This is the pusher propeller of a 165 g motor glider that flies at about 7 m/s and lands in grass.

- It fits a 3 mm stud between an 8 mm shoulder in front and an 8 mm nut behind. The stud is 13 mm long, and the nut needs 5 mm of it.
- The boom's skin passes 68 mm from the axis. The motor pod's rim is 6 mm ahead of the shoulder.
- The motor gives 0.010 N·m at 10,800 rpm; we want about 1.1 N of thrust from that. It turns counter-clockwise, seen from behind.
- It will hit grass and now and then a hand, so it should bend before it breaks.
- Yearly need: 40,000, plus spares.

The boom limits the radius to 68 mm. A 127 mm diameter leaves 4.5 mm, and a large slow disc gives the most thrust for the power. A pitch of 76 mm at 180 turns a second is 13.7 m/s, comfortably above the flying speed. Thrust remains to be measured.

Nylon bends in grass where a brittle plastic would snap, and moulding gives the twisted shape directly. The blades thin from about 2.4 mm at the hub to 1 mm at the tip, and both edges have a 0.6 mm land, where the mould's halves meet. Inside about 24 mm radius the blade angle stops growing, which keeps the blades within the hub's length.

The hub is 8 mm long, as the stud leaves, with a 3.1 mm bore, and swells to 9 mm at mid-length. A blade of some 0.9 g pulls with 0.0009 × 1131² × 0.031 = 36 N, about 3 MPa at its root. Its half of the thrust, 0.55 N some 40 mm out, bends the root with 22 N·mm, which adds 5 to 8 MPa. Damp nylon yields at about 40 MPa.

The part in CadQuery (millimetres):

```python
"""Propeller. Its origin is in the middle of the hub and z points aft, so the shoulder is at z = -4."""

import math
import cadquery as cq

PROP_THREAD = 3
PROP_D = 127
PROP_PITCH = 76
PROP_HUB_D = 8
PROP_HUB_H = 8
BLADE = [(3, -2.4, 2.4, 2.6), (10, -4, 4.2, 2.2), (20, -6.5, 5.2, 1.8), (32, -8, 5.2, 1.5), (44, -8.4, 4.2, 1.3), (54, -6.8, 2.8, 1.1), (60, -3.6, 1.8, 1), (PROP_D / 2, -0.6, 1, 0.9)]  # radius, trailing edge, leading edge, thickness


def between(rows, x):
    """The row at x, on curves that pass through the given rows and never overshoot them."""
    rates = [[(v - u) / (b[0] - a[0]) for u, v in zip(a, b)] for a, b in zip(rows, rows[1:])]
    slopes = [rates[0], *([2 * p * q / (p + q) if p * q > 0 else 0 for p, q in zip(a, b)] for a, b in zip(rates, rates[1:])), rates[-1]]
    k = min(max(sum(r[0] <= x for r in rows) - 1, 0), len(rows) - 2)
    h = rows[k + 1][0] - rows[k][0]
    t = (x - rows[k][0]) / h
    return [(1 + 2 * t) * (1 - t) ** 2 * a + t * (1 - t) ** 2 * h * p + t * t * (3 - 2 * t) * b + t * t * (t - 1) * h * q
            for a, b, p, q in zip(rows[k], rows[k + 1], slopes[k], slopes[k + 1])]


def blade_slope(radius):
    return min(PROP_PITCH / (2 * math.pi * radius), 0.5)


def blade_section(radius, front, back, thick):
    """The wire across a blade at that radius, set to the pitch: its cambered back and its face, with a land at each edge."""
    slope = blade_slope(radius)
    at = lambda share, lift: (front + share * (back - front), -slope * (front + share * (back - front)) + lift)
    return (
        cq.Workplane("YZ", origin=(radius, 0, 0))
        .spline([at(0, -0.3), at(0.6, -thick + 0.3), at(1, -0.3)], parameters=[0, 1, 2])
        .lineTo(*at(1, 0.3))
        .spline([at(0.6, 0.4), at(0, 0.3)], parameters=[0, 1, 2], includeCurrent=True)
        .close()
        .val()
    )


BLADE_ROWS = [between(BLADE, r) for r in (3, 6.5, 10, 15, 20, 26, 32, 38, 44, 49, 54, 57.5, 60, 62, PROP_D / 2)]

blade = cq.Workplane(obj=cq.Solid.makeLoft([blade_section(*row) for row in BLADE_ROWS]))
hub = (
    cq.Workplane("XZ")
    .polyline([(0, -PROP_HUB_H / 2), (PROP_HUB_D / 2 - 0.1, -PROP_HUB_H / 2), (PROP_HUB_D / 2 + 0.5, 0), (PROP_HUB_D / 2 - 0.1, PROP_HUB_H / 2), (0, PROP_HUB_H / 2)])
    .close()
    .revolve(360, (0, 0), (0, 1))
)
propeller = (
    hub.union(blade)
    .union(blade.rotate((0, 0, 0), (0, 0, 1), 180))
    .faces(">Z")
    .workplane()
    .hole(PROP_THREAD + 0.1)
)

result = propeller
```
